A drone's propeller is clamped to its motor by a split collet, and this part sits between the two: it closes the collet's jaws and drives the propeller. From the collet's lower end, its outside tapers at 10 degrees a side from 7.5 mm to a plain 5 mm shank. The propeller's flat hub face, 12.3 mm across, must sit 8 mm above that end, and the motor's cap lies 1 mm below it. A nut above presses the hub down with about 500 N. The propeller takes 0.14 N·m and pulls up with 9 N. It all spins fast, so it must run true. Make 40,000 a year.

The part turns axial clamping into a squeeze on the jaws, so it needs a matching 10 degree taper and a flat seat square to it. I turn it from 7075-T6 bar, with the outside, bore and taper cut in one chucking so that they run true. The seat is the end that is parted off, so a second spindle grips the collar by its rim before the cut and then faces the seat square to the taper.

It is 6.5 mm high and starts 1.5 mm above the collet's end. That leaves 2.5 mm over the motor cap, so the collar can draw down the cone without touching. The taper opens to 6.97 mm at the bottom and ends in a 5.2 mm bore, which clears the shank by 0.1 mm all round.

The seat is 11.5 mm across, fully under the hub. At a friction of 0.15 and a mean radius of 4.2 mm, 500 N carries 0.31 N·m, twice the torque. The rim is 4 mm high; below it the outside narrows to 9 mm, leaving a 1 mm wall at the mouth.

CAD program (CadQuery, mm):

```python
"""Drive collar. Z = 0 is its mouth, 1.5 mm above the collet's lower end."""

from math import radians, tan
import cadquery as cq

COLLET_D = 7.5
TAPER = 10
COLLAR_D, COLLAR_NECK, COLLAR_H, COLLAR_AT, COLLAR_BORE, COLLAR_RIM = 11.5, 9, 6.5, 1.5, 5.2, 4
COLLAR_MOUTH = COLLET_D - 2 * COLLAR_AT * tan(radians(TAPER))
COLLAR_CONE = (COLLAR_MOUTH - COLLAR_BORE) / 2 / tan(radians(TAPER))


def turned(*profile):
    """A solid of revolution about Z, from the corners of its half section."""
    return cq.Workplane("XZ").polyline(profile).close().revolve(360, (0, 0), (0, 1))


result = turned(
    (COLLAR_MOUTH / 2, 0),
    (COLLAR_NECK / 2, 0),
    (COLLAR_D / 2, COLLAR_H - COLLAR_RIM),
    (COLLAR_D / 2, COLLAR_H),
    (COLLAR_BORE / 2, COLLAR_H),
    (COLLAR_BORE / 2, COLLAR_CONE),
)
```
